A wire saw's drive spindle turns at 980 rpm in two ball bearings, 55 x 100 x 21. Design the tube that holds them. Take the pulley-side end as zero; the far end is at 306.

The pulley-side bearing is held fixed, from 4 to 25. The other lies from 280.7 to 301.7 and needs 0.3 of float each way. A cap closes each end: its spigot is 100 in diameter and 4 deep, with six M6 screws on a 113 circle.

Two cradles, each 25 wide, support the tube at 73 and 228. Their seats are 120 in diameter. A fixed plate edge passes 72 below the axis, near the far end.

The bearings carry up to 5.9 kN at the pulley and 4.2 kN at the other end. Slurry covers the outside. Yearly need: 150.

The caps decide the end diameter. M6 threads on a 113 circle reach out to radius 59.5, so a 120 tube would leave 0.5 of wall. At 130 there is 5.5 outside the threads, and the tube still passes 7 above the plate edge.

Between the ends the tube is turned down to 120 to fit the cradles. This waist runs from 59 to 247, past both cradles, with short slopes up to the end collars.

Inside, the bore is 90, with a 100 seat at each end. The first seat is 25 deep, so the cap clamps that bearing. The second starts at 280.4, which gives the other bearing its float.

The pulley's bearing load acts 58.5 outside its cradle. That makes 345 N·m, or 3 MPa in the 120/90 section, so the tube is strong enough. Over that length it gives by about 0.002, mostly in shear, so it is stiff too.

It is turned from hollow S355 bar, which welds well. The bearing seats are finished after the cradles are welded on, because the heat distorts them.

CAD program (CadQuery, mm):

```python
"""Spindle housing."""

import cadquery as cq

B6211 = (55, 100, 21)
HOUSING_D, HOUSING_BORE, HOUSING_Y = 130, 90, (-278, 28)
WAIST_D, HOUSING_COLLAR, WAIST_SLOPE = 120, 50, 9
CAP_SPIGOT = 4
CAP_PCD = 113
CAP_SCREWS = 6
BEARING_FLOAT = 0.3  # each way, at the far end
FLOATING_BEARING_Y = HOUSING_Y[1] - CAP_SPIGOT - BEARING_FLOAT - B6211[2]
TAP_DRILL = {5: 4.2, 6: 5, 8: 6.8, 10: 8.5, 12: 10.2, 16: 14}
TAPPED = {5: (10, 13), 6: (13, 17), 8: (16, 21), 10: (18, 23), 12: (21, 25), 16: (34, 41)}  # blind holes: depth tapped, depth drilled

HOUSING_L = HOUSING_Y[1] - HOUSING_Y[0]
HOUSING_SEATS = (CAP_SPIGOT + B6211[2], FLOATING_BEARING_Y - BEARING_FLOAT - HOUSING_Y[0])
SPINDLE_HOUSING = [(B6211[1] / 2, 0), (HOUSING_D / 2, 0), (HOUSING_D / 2, HOUSING_L), (B6211[1] / 2, HOUSING_L), (B6211[1] / 2, HOUSING_SEATS[1]),
                   (HOUSING_BORE / 2, HOUSING_SEATS[1]), (HOUSING_BORE / 2, HOUSING_SEATS[0]), (B6211[1] / 2, HOUSING_SEATS[0])]
WAIST = [(HOUSING_D / 2, HOUSING_COLLAR), (WAIST_D / 2, HOUSING_COLLAR + WAIST_SLOPE), (WAIST_D / 2, HOUSING_L - HOUSING_COLLAR - WAIST_SLOPE), (HOUSING_D / 2, HOUSING_L - HOUSING_COLLAR)]

housing = (
    cq.Workplane("XZ")
    .polyline(SPINDLE_HOUSING[:2] + WAIST + SPINDLE_HOUSING[2:])
    .close()
    .revolve(360, (0, 0, 0), (0, 1, 0))
    .faces("<Z or >Z")
    .edges()
    .chamfer(0.8)
)

for end in ("<Z", ">Z"):
    for diameter, depth in ((6, TAPPED[6][0]), (TAP_DRILL[6], TAPPED[6][1])):
        housing = (
            housing.faces(end)
            .workplane(origin=(0, 0, 0))
            .polarArray(CAP_PCD / 2, 0, 360, CAP_SCREWS)
            .hole(diameter, depth)
        )

result = housing
```
